- Forms the back and both end walls of an indoor, wall-mounted busbar chamber, IP42.
- Datum: middle of the back's outer face; x to the room, y along, z up. Outline 900 long and 400 high, with the front rims' faces at x 200.
- Top and bottom pans fit inside, outer faces at z ±200. Their 18 mm flanges lie against back and ends, and their front rims, 20 wide, meet this part's at the corners.
- The front opening is 860 x 360. Foam 5 thick on the door, backed at x 209.8, must be pressed in by 1.6.
- Two lock cams at z ±120 pull on one end rim from behind, at x 198.4; their tips reach y -441.
- Four lugs at the back's corners carry 45 kg and 300 N of cables, 741 N together.
- Rails and an earth bar are fixed inside the back. Nobody can reach behind it.
- 1,000 a year.

Back and ends are one sheet of 1.6 mm DC01, laser cut and folded. Both rear corners are then bends, with no seam to weld or seal. No hole pierces the sheet: the fixings for rails and earth bar are welded on inside, since nothing can be tightened from behind.

At the front each end turns in 20 as a rim, which leaves the 860 opening, and then 6.4 forward as a lip. The lip's tip at x 206.4 stands 3.4 from the door's inner face, so foam 5 thick is squeezed 1.6. The rim's rear face lies at x 198.4 and is flat from 433 to 447 from the middle. Cams that reach 441 therefore get up to 8 mm of bearing.

The rims are mitred where they meet those of the pans, with a root gap of about 0.3 for the weld. Every bend has the same inside radius of 1.6. The body is powder coated after welding, so the seams are covered too.

CAD program (CadQuery, mm):

```python
"""Wrapper. Back and both end walls in one sheet, each end with its rim and sealing lip."""

import cadquery as cq

SHEET = 1.6
FOLD = 2 * SHEET  # outside radius of a bend in sheet
SEAM = 0.2  # root gap at welded corners
HEIGHT = 400
DEPTH = 200
LENGTH = 900
RIM = 20
LIP = 8  # from the rim's rear face
RIM_REAR = DEPTH - SHEET
LIP_TIP = RIM_REAR + LIP
OPENING_Y = LENGTH / 2 - RIM
OPENING_Z = HEIGHT / 2 - RIM

# one end wall with its half of the back
half = (
    cq.Workplane("XY", origin=(0, 0, -HEIGHT / 2))
    .moveTo(0, 0)
    .lineTo(0, LENGTH / 2 - FOLD)
    .tangentArcPoint((FOLD, LENGTH / 2), relative=False)
    .lineTo(DEPTH - FOLD, LENGTH / 2)
    .tangentArcPoint((DEPTH, LENGTH / 2 - FOLD), relative=False)
    .lineTo(DEPTH, OPENING_Y + FOLD)
    .tangentArcPoint((DEPTH + SHEET, OPENING_Y + SHEET), relative=False)
    .lineTo(LIP_TIP, OPENING_Y + SHEET)
    .lineTo(LIP_TIP, OPENING_Y)
    .lineTo(RIM_REAR + FOLD, OPENING_Y)
    .tangentArcPoint((RIM_REAR, OPENING_Y + FOLD), relative=False)
    .lineTo(RIM_REAR, LENGTH / 2 - FOLD)
    .tangentArcPoint((RIM_REAR - SHEET, LENGTH / 2 - SHEET), relative=False)
    .lineTo(FOLD, LENGTH / 2 - SHEET)
    .tangentArcPoint((SHEET, LENGTH / 2 - FOLD), relative=False)
    .lineTo(SHEET, 0)
    .close()
    .extrude(HEIGHT)
)

# mitres of the rim
mitre = (
    cq.Workplane("YZ", origin=(RIM_REAR, 0, 0))
    .polyline(
        [
            (OPENING_Y, OPENING_Z - SEAM),
            (OPENING_Y + FOLD, OPENING_Z - SEAM),
            (OPENING_Y + FOLD, OPENING_Z + FOLD - SEAM),
            (LENGTH / 2 - FOLD, HEIGHT / 2 - FOLD - SEAM),
            (LENGTH / 2 - FOLD, HEIGHT / 2),
            (OPENING_Y, HEIGHT / 2),
        ]
    )
    .close()
    .extrude(LIP)
)
half = half.cut(mitre).cut(mitre.mirror("XY"))

result = half.mirror("XZ", union=True)
```
